Two legs of a motion platform pivot side by side in this open-topped bracket piece. Take the middle of its back as datum, with x along it, y toward the machine's middle and z into the opening. The pivot axes run along y at x = ±55, z = 80 mm. Each has two needle cups, 20 mm outside and 14 mm long, centred at y = ±64 mm; outside each cup sits a pin head of 19 × 3.5 mm, and inside it a bronze washer with a 20 mm spigot 1.5 mm long, whose flange needs a face at y = ±55 mm. A leg loads its axis with up to 3.9 kN. Two 6 mm aluminium ribs carry the back at x = ±75 mm, by tabs 39 mm long and 3.5 mm high centred at y = −15 mm. Moving cables pass the inner side beyond x = ±77 mm, above z = 30 mm. Ten are needed a year.

Ten pieces a year do not pay for a casting pattern, so the channel is milled from a 6061 block, which also welds to the ribs. It is 200 × 150 × 120 mm. The walls are 20 mm thick because that is what they must hold: 4 mm of recess for the pin's head, the 14 mm cup, 0.5 mm of gap and the washer's 1.5 mm spigot.

Half a leg's load on a cup presses the aluminium with 1,950 / (20 × 14) = 7 MPa. The seats are 19.96 mm for a press fit, and are reamed after welding, which would pull them out of line.

The inner wall is cut back to 152 mm, with 6 mm rounded corners, so the cables swing past its ends. That still leaves 11 mm of metal beside each bore, and about 5 mm at the faces, where the corners are rounded. Pockets of 46 × 6.2 mm, 4 mm deep, place the ribs' tabs. The floor is 30 mm thick, with a middle relief down to 18 mm.

CAD program (build123d, mm):

```python
"""Front channel."""

import math
from build123d import *

LEAD_IN = 0.5  # chamfer of bores, spigots and shaft ends
FOOT_W = 150
RIB_X = 75
TAB_AT = 90
MORTISE_L = 46
MORTISE_W = 6.2
MORTISE_DEEP = 4
CHANNEL_L, CHANNEL_W, CHANNEL_H, CHANNEL_WALL, CHANNEL_FLOOR = 200, 150, 120, 20, 30
CHANNEL_GAP = CHANNEL_W - 2 * CHANNEL_WALL
RELIEF_W, RELIEF_FLOOR = 60, 18
PIVOT_X, PIVOT_Z, PIVOT_BORE = 55, 80, 20
PIVOT_SEAT = PIVOT_BORE - 0.04  # R7: press fit of an HK1414 needle cup in aluminium
INNER_WALL_L, INNER_WALL_R = 152, 6  # the front channel's inner wall is cut back, so that the leads swing clear of it


def square(x, y=None):
    return [(i * x, j * (y or x)) for i, j in ((1, 1), (-1, 1), (-1, -1), (1, -1))]


def level(z, down=False):
    """A plane at height z, whose holes go down into the piece, or up from its underside."""
    return Plane(origin=(0, 0, z), x_dir=(1, 0, 0), z_dir=(0, 0, -1 if down else 1))


BELOW, ABOVE = (Align.CENTER, Align.CENTER, Align.MAX), (Align.CENTER, Align.CENTER, Align.MIN)


def sink(d, mouth):
    Cone(d / 2, mouth / 2, (mouth - d) / 2, align=BELOW, mode=Mode.SUBTRACT)


def hole(d, depth, lead=0):
    Cylinder(d / 2, depth, align=BELOW, mode=Mode.SUBTRACT)
    if lead:
        sink(d, d + 2 * lead)


FOOT_MORTISES = [(x, FOOT_W / 2 - TAB_AT) for x in (-RIB_X, RIB_X)]


def channel_body():
    """Runs along x; its back lies on z = 0."""
    with BuildPart() as channel:
        Box(CHANNEL_L, CHANNEL_W, CHANNEL_H, align=ABOVE)
        for width, floor in ((CHANNEL_GAP, CHANNEL_FLOOR), (RELIEF_W, RELIEF_FLOOR)):
            with Locations((0, 0, floor)):
                Box(CHANNEL_L, width, CHANNEL_H, align=ABOVE, mode=Mode.SUBTRACT)
        with Locations(*[Pos(x, y, PIVOT_Z) * Rot(-math.copysign(90, y), 0, 0) for x, y in square(PIVOT_X, CHANNEL_W / 2)]):
            hole(PIVOT_SEAT, CHANNEL_WALL, LEAD_IN)
    return channel.part


def make_rear_channel():
    with BuildPart() as channel:
        add(channel_body())
        with BuildSketch():
            with Locations(*FOOT_MORTISES):
                SlotOverall(MORTISE_L, MORTISE_W, rotation=90)
        extrude(amount=MORTISE_DEEP, mode=Mode.SUBTRACT)
    return channel.part


INNER_WALL_Y = (CHANNEL_W - CHANNEL_WALL) / 2

with BuildPart() as channel:
    add(make_rear_channel())
    with BuildSketch(level(CHANNEL_FLOOR)):
        with Locations((0, INNER_WALL_Y)):
            Rectangle(CHANNEL_L, CHANNEL_WALL)
            RectangleRounded(INNER_WALL_L, CHANNEL_WALL, INNER_WALL_R, mode=Mode.SUBTRACT)
    extrude(amount=CHANNEL_H, mode=Mode.SUBTRACT)

result = channel.part
```
